Two folding blades hang between an upper and a lower plate on each rotor of a spraying drone. Please design the lower one.

Datum: the rotor's axis and the top of the motor bell. The plate lies on the bell. The shaft's head, 15.98 mm across, stands up 4 mm there and centres it. The bell has four M4 threads on a 30 mm circle, at 45° to the line of the blades. The screws come from above through 8 mm spacers, 15 mm long.

Each blade turns on a 14 mm steel sleeve, which stands on the plate round an 8 mm shoulder screw, 36 mm from the axis. The screw's shoulder reaches 5.4 mm below the plate's upper face. Its M6 thread goes on to a washer and a nut under the plate, for which the bell has room. A friction washer, 28 mm across, lies on the plate at each pivot.

At 4,000 rpm a blade pulls outward with 5.1 kN, of which this plate takes half. The two blades must stand evenly about the shaft, or the rotor shakes. It is exposed to spray. Yearly need: 8,000.

Bearing pressure at the pivots sets the thickness. I take 6 mm, so the whole 5.4 mm of the shoulder bears in the plate: 2,550/(8 × 5.4) = 59 MPa. That is modest for 6061-T6. Across the pivot hole 21.7 mm of width remain, at 2,550/(21.7 × 6) = 20 MPa.

The outline is a slot shape, 98 × 30 mm, with a 44 mm disc in the middle. Thirty millimetres back the friction washers across their width, and the disc leaves metal round the four screws. It is flat, so I laser-cut it, then tumble and anodise it.

Balance depends on three holes only: the 16 mm pilot and the two 8 mm pivots. They are drilled and reamed in one jig, so their spacing doesn't depend on the laser. The four screw holes are 4.5 mm, cut by the laser. They are loose on purpose, because the pilot does the centring.

CAD program (OpenSCAD, mm):

```openscad
// Hub plate.

$fn = 96;

HUB_T = 6;
HUB_L = 98;
HUB_W = 30;
HUB_D = 44;
HUB_PCD = 30;
HUB_SCREW_D = 4.5;
PILOT_D = 16;
BLADE_PIVOT = 36;
PIVOT_SCREW_D = 8;

module hub_outline() {
    difference() {
        union() {
            hull()
                for (side = [-1, 1])
                    translate([0, side * (HUB_L - HUB_W) / 2])
                        circle(d = HUB_W);
            circle(d = HUB_D);
        }

        // Hub screws
        for (k = [0 : 3])
            rotate(45 + 90 * k)
                translate([HUB_PCD / 2, 0])
                    circle(d = HUB_SCREW_D);

        // Pilot
        circle(d = PILOT_D);

        // Blade pivots
        for (side = [-1, 1])
            translate([0, side * BLADE_PIVOT])
                circle(d = PIVOT_SCREW_D);
    }
}

linear_extrude(height = HUB_T)
    hub_outline();
```
